A resolver at the back of a servo motor needs a splash-tight enclosure, 33 mm long, between the rear shield and an end cover, each with a 48 mm register 4 mm long and an O-ring. Seen from behind and counted from the shield's face, four M3 screws pass at (±14, 23) and (±23, −14), a 2.5 mm dowel stands out 3 mm at (10, 25), and a straight key from the rear must reach three screw heads, 4.5 mm across, at 20.8 mm radius. On top, 27.5 mm above the axis, sits a connector box with M3 screws at x ±22, 5 mm back, and signal leads leave at x 7, 14 mm back, through a rubber grommet for an 8 mm hole; the two lower corners must stay open for a key at (±22.3, −22.3), and the yearly need is 8,000.

The key's reach decides the inside: the screw heads extend to 23.05 mm radius, so the bore runs 48 mm right through, with no inner wall. Both registers then fit the same bore, and each mouth has a 0.8 mm long lead-in that spares the O-rings.

The box screws at x ±22 fall where the corner flutes run. Two ears, 52 mm across in all, 6.5 mm thick and 9.5 mm long, carry them at the front end only. An extrusion would have them over the full length, to be milled away; die-cast A380 forms them directly. The ears do close the upper flutes to a straight key; the lower two stay open.

Casting asks for 1° of draft outside and two cores that meet halfway in the bore. Ends and top are faced, so the joints and the box's seat are flat. An 8 mm hole in the top takes the signal leads' grommet, which seals it.

CAD program (build123d, mm):

```python
"""Resolver housing."""

import math
from functools import cache
from build123d import *

FRAME = 55
RESOLVER_HOUSING_Y = 138
COVER_Y = 171
FLUTE, FLUTE_R, EDGE_R = 18, 4.5, 1  # the corner flutes give a key its way to the flange screws
PAD = FRAME / 2  # the top of the rear castings is faced as the seat of the box
STOCK = 0.5
DRAFT = 1
CAP_AT = (-14, 23)  # upper left cover screw, seen from behind
M3_CLEAR = 3.4
RESOLVER_REGISTER = 48
REGISTER_L = 4
DOWEL_OUT = 3
DOWEL_SLIP = 2.6
DOWEL_SPARE = 0.8
RESOLVER_DOWEL = (10, 25)
TOP_WALL = 8.5
RESOLVER_HOUSING_L = COVER_Y - RESOLVER_HOUSING_Y
EAR_W, EAR_L, EAR_T = 52, 9.5, 6.5  # ears for the box
BOX_SCREWS_REAR = [(-22, 143), (22, 143)]
SIGNAL_AT = (-7, 152)
LEAD_HOLE = 8
LOW = (Align.CENTER, Align.CENTER, Align.MIN)
HIGH = (Align.CENTER, Align.CENTER, Align.MAX)


def lean(length, degrees):
    return length * math.tan(math.radians(degrees))


def four(point):
    """The point and its three quarter turns; a third value is carried along."""
    x, y, *rest = point
    return [(x, y, *rest), (-y, x, *rest), (-x, -y, *rest), (y, -x, *rest)]


def two_pairs(point):
    """The point and its first quarter turn, each with its mirror image."""
    return [(side * x, y) for x, y in four(point)[:2] for side in (1, -1)]


def outline(corners, plane=Plane.XY):
    """A face through corners (x, y) or (x, y, radius)."""
    area = sum(a[0] * b[1] - b[0] * a[1] for a, b in zip(corners, [*corners[1:], corners[0]]))
    with BuildSketch(plane) as face:
        Polygon(*[c[:2] for c in (corners if area > 0 else corners[::-1])], align=None)
        for x, y, radius in (c for c in corners if len(c) > 2):
            fillet(face.vertices().sort_by_distance((x, y, 0))[0], radius)
    return face.sketch


def section(corners):
    """Half the section of a round feature, as (r, z)."""
    return outline(corners, Plane.XZ)


def level(z):
    return Plane.XY.offset(z)


def drafted(sketch, length, degrees):
    """A level sketch, drawn along +z (or -z, if the length is negative) so that it narrows by the draft."""
    way, prisms = (0, 0, math.copysign(1, length)), []
    for face in sketch.faces():
        with BuildPart() as prism:
            extrude(face, abs(length), dir=way)
            draft(prism.faces().filter_by(Axis.Z, reverse=True), Plane(origin=face.center(), z_dir=way), degrees)
        prisms.append(prism.part)
    return prisms


def quarters(corners):
    return [four(c)[k] for k in range(4) for c in corners]


def fluted(flute, radius):
    """The frame's square, with a flute in each corner."""
    return quarters([(FRAME / 2, flute, EDGE_R), (flute, flute, radius), (flute, FRAME / 2, EDGE_R)])


DOWEL_SOCKET_DEPTH = DOWEL_OUT + DOWEL_SPARE


@cache
def dowel_socket():
    """The drilled hole that a dowel enters; it runs down from z = 0."""
    r = DOWEL_SLIP / 2
    with BuildPart() as hole:
        revolve(section([(0, 0), (r + 0.3, 0), (r, -0.3), (r, -DOWEL_SOCKET_DEPTH), (0, -DOWEL_SOCKET_DEPTH - lean(r, 20))]), Axis.Z)
    return hole.part


def from_front(place):
    """For a hole that runs rearward from a piece's front face."""
    return Location((*place, 0), (180, 0, 0))


def inside_of(path):
    """What a boring bar takes off, or a core forms."""
    return section([(0, path[0][1]), *path, (0, path[-1][1])])


def on_pad(place, front):
    """A place (x, station) on the box's seat, in the casting whose front face stands at front.

    Stations count from the motor's flange face, and this x is seen from the front; the part is drawn as seen from behind, so x changes sign.
    """
    return Location((-place[0], PAD, place[1] - front), (-90, 0, 0))


BODY = fluted(FLUTE, FLUTE_R)
CAST_PAD = PAD + 0.9
RESOLVER_BODY = [*BODY[:2], (FLUTE, CAST_PAD, EDGE_R), (-FLUTE, CAST_PAD, EDGE_R), *BODY[4:]]
CAPS = two_pairs(CAP_AT)
MOUTH = (0.4, 0.8)  # lead-in for the O-rings: radial, long


def above_pad():
    return outline([(-FRAME, PAD), (FRAME, PAD), (FRAME, FRAME), (-FRAME, FRAME)], level(-REGISTER_L))


RESOLVER_ROOM_R, CORES_MEET = RESOLVER_REGISTER / 2, RESOLVER_HOUSING_L / 2
RESOLVER_ROOM_CORE = [(RESOLVER_ROOM_R - 0.25, -STOCK), (RESOLVER_ROOM_R - 0.95, CORES_MEET), (RESOLVER_ROOM_R - 0.25, RESOLVER_HOUSING_L + STOCK)]
RESOLVER_ROOM_PATH = [(RESOLVER_ROOM_R + MOUTH[0], 0), (RESOLVER_ROOM_R, MOUTH[1]), (RESOLVER_ROOM_R, RESOLVER_HOUSING_L - MOUTH[1]), (RESOLVER_ROOM_R + MOUTH[0], RESOLVER_HOUSING_L)]


@cache
def resolver_housing_casting():
    with BuildPart() as casting:
        add(drafted(outline(RESOLVER_BODY, level(-STOCK)), RESOLVER_HOUSING_L + 2 * STOCK, DRAFT))
        ears = [(x, y, 1.5) for x, y in ((-EAR_W / 2, PAD - EAR_T), (EAR_W / 2, PAD - EAR_T), (EAR_W / 2, CAST_PAD), (-EAR_W / 2, CAST_PAD))]
        add(drafted(outline(ears, level(-STOCK)), EAR_L + STOCK, 3 * DRAFT))  # for the box's rear screws
        revolve(inside_of(RESOLVER_ROOM_CORE), Axis.Z, mode=Mode.SUBTRACT)
    return casting.part


with BuildPart() as housing:
    add(resolver_housing_casting())
    Cylinder(FRAME, 1, align=HIGH, mode=Mode.SUBTRACT)  # both ends are faced
    with Locations((0, 0, RESOLVER_HOUSING_L)):
        Cylinder(FRAME, 1, align=LOW, mode=Mode.SUBTRACT)
    revolve(inside_of(RESOLVER_ROOM_PATH), Axis.Z, mode=Mode.SUBTRACT)  # bored through: a straight key reaches the resolver's screws with only the cover off
    extrude(above_pad(), FRAME, mode=Mode.SUBTRACT)
    with Locations(*CAPS):
        Cylinder(M3_CLEAR / 2, RESOLVER_HOUSING_L, align=LOW, mode=Mode.SUBTRACT)
    with Locations(from_front(RESOLVER_DOWEL)):
        add(dowel_socket(), mode=Mode.SUBTRACT)
    with Locations(*[on_pad(place, RESOLVER_HOUSING_Y) for place in BOX_SCREWS_REAR]):
        Cylinder(3 / 2, EAR_T + 1, align=HIGH, mode=Mode.SUBTRACT)  # M3, through the ears
    with Locations(on_pad(SIGNAL_AT, RESOLVER_HOUSING_Y)):
        Cylinder(LEAD_HOLE / 2, TOP_WALL, align=HIGH, mode=Mode.SUBTRACT)

result = housing.part
```
